Close one flank of a soft, air-driven gripper finger; with two flanks a finger and four fingers, that is 40 pieces a year. The flank is the open edge of a folded soft-rubber sheet, 0.75 mm thick, that makes nine chambers 9 mm long at 11 mm pitch. Measured from the gripping face, the chambers are 15.3 mm high with 3 mm rounded crowns, and the slots between them reach down to 4.8 mm. A stiff rubber strip, 1.5 mm thick, closes the bottom. Folded sheet and strip are both 16.5 mm wide, and the finger's root sits in a recess 18.6 mm wide. The joint must hold 25 kPa, stretch with the chambers and heal by warming. Hanging at rest, the finger follows an arc of 250 mm radius centred on the gripping side.

The flank has to stretch as easily as the chambers it closes, so it is the same kind of soft self-healing rubber, also 0.75 mm thick. Two walls bring the finger to 18 mm, which leaves 0.3 mm a side in the recess.

It is contour-cut from flat sheet, then laid on the straight chamber row and fused by heat. The outline follows the nine chambers and the slots between them. A plain rectangle would bridge the slots and hold the chambers back from spreading. Hanging at rest, the wall is bowed by about 4.7 mm over its length, and a piece cut to that outline would not match the straight row. So the program draws the outline straight: nine chambers 9.4 mm long at 11 mm pitch, 97.4 mm in all, with slots 1.6 mm wide that end in a radius of 0.8 mm, centred 5.9 mm from the gripping face.

The edge stands at least 0.2 mm proud of the chambers, so a small error in placing still covers the 0.75 mm sheet edge. At the bottom it laps the stiff strip by 1.1 mm of its 1.5 mm thickness. That gives the seam a face to fuse to and keeps the wall 0.4 mm back from the gripping face.

The part in build123d (millimetres):

```python
"""Side wall, drawn straight, as it is cut and fused; the finished finger hangs curved."""

from build123d import *

STRIP_T = 1.5
WALL = 0.75
CHAMBERS, PITCH, CHAMBER_L = 9, 11, 9
DEPTH, CROWN_R = 15.3, 3
FOLD_Y = 5.9  # centre of the fold at the bottom of each slot; the air passes under it
LAP, SEAM_OVER = 1.1, 0.2  # the side walls lap the edges of the bottom strip and stand proud of the chambers
FOLD_R = (PITCH - CHAMBER_L) / 2


def on_finger(chamber, x, y):
    """A point in the axes of a chamber, counted from 0 at the root; a half number is the fold between two."""
    return Vector(chamber * PITCH + x, y)


def chamber_row(inset, foot):
    """The side of the nine chambers, inset from their outside, standing at the height foot."""
    half, top = CHAMBER_L / 2 - inset, DEPTH - inset
    with BuildSketch() as row:
        with BuildLine():
            for k in range(CHAMBERS):
                start, end = (FOLD_Y if k > 0 else foot), (FOLD_Y if k < CHAMBERS - 1 else foot)
                corners = (-half, start), (-half, top), (half, top), (half, end)
                FilletPolyline(*[on_finger(k, x, y) for x, y in corners], radius=CROWN_R - inset)
            for k in range(CHAMBERS - 1):
                ThreePointArc(on_finger(k, half, FOLD_Y), on_finger(k + 0.5, 0, FOLD_Y - FOLD_R - inset), on_finger(k + 1, -half, FOLD_Y))
            Line(on_finger(CHAMBERS - 1, half, foot), on_finger(0, -half, foot))
        make_face()
    return row.sketch


with BuildPart() as wall:
    extrude(chamber_row(-SEAM_OVER, STRIP_T - LAP), amount=WALL, dir=(0, 0, 1))

result = wall.part
```
